At the front of a processor heat sink's fin stack, one last fin closes the outer air channel, and a technician's fingers grip it to lift the 280 g sink. The fin behind is 94 mm long and 18 mm high, and its front face lies 1.58 mm behind this one. Its four tongues, 3.4 mm wide and 0.3 mm thick, reach forward flush with the top and bottom edges, centred 31.5 mm either side of the middle. Each has a 1.6 x 0.3 mm slot in the plane of this fin, and its tip then turns in over the front face. Steel plates lie 0.15 mm below the lower edge, from 15.5 to 46.5 mm either side of the middle. The air is at 35 °C, and 20,000 fins are needed a year.

Nothing stands in front of this fin, so it needs no flanges and stays a flat 94 x 18 mm strip. The slots fix its thickness at 0.3 mm. Half-hard copper, nickel plated, matches the job: it conducts heat and takes solder along the lower edge, where the steel plates hold it.

Each tongue gets a window in the edge, 3.75 mm wide and 0.9 mm deep at its sides. In it stands a sill, 2.5 mm wide and 0.3 mm below the edge, so the tongue rests flush. A 1 mm nib on the sill enters the slot and holds the fin at its distance from the one behind. The turned-in tips keep it from coming off forward.

Fingers should grip it near the four locks, where the tongues prop the thin sheet; between them it can dent. The blank is pierced and cut off in a die. Four small notches, 0.5 mm wide, also lie in the top edge.

The model, in OpenSCAD:

```openscad
// End fin, lying on its back: +Y is up, +Z is to the front, and the origin is the middle of the lower edge, at the back face.

$fn = 96;

LENGTH = 94;
FIN_T = 0.3;
FIN_H = 18;
// space between a pair of notches, notch width, and depth of notches and windows
BAND_W = 7;
RELIEF_W = 0.5;
RELIEF_H = 0.9;
LOCKS = [-31.5, 31.5];
TONGUE_W = 3.4;
SLIT = 0.3;                 // gap at each tongue's +X side, in the window
SIDE_PLAY = 0.05;           // play in the window
NIB_W = 1;
SILL_W = 2.5;
WINDOW = [-TONGUE_W / 2 - SIDE_PLAY, TONGUE_W / 2 + SLIT];

relief_x = (BAND_W + RELIEF_W) / 2;

// Children at each lock, inset from the bottom and top edges.
module at_locks(inset, shift = 0) {
    for (x = LOCKS, y = [inset, FIN_H - inset])
        translate([x + shift, y])
            children();
}

linear_extrude(FIN_T) {
    difference() {
        translate([-LENGTH / 2, 0])
            square([LENGTH, FIN_H]);

        for (x = LOCKS, dx = [-relief_x, relief_x])
            translate([x + dx, FIN_H])
                square([RELIEF_W, 2 * RELIEF_H], center = true);

        at_locks(0, (WINDOW[0] + WINDOW[1]) / 2)
            square([WINDOW[1] - WINDOW[0], 2 * RELIEF_H], center = true);
    }

    // Sills and nibs stay straight, inside the windows
    at_locks(RELIEF_H / 2)
        square([NIB_W, RELIEF_H], center = true);
    at_locks(FIN_T + RELIEF_H / 2)
        square([SILL_W, RELIEF_H], center = true);
}
```
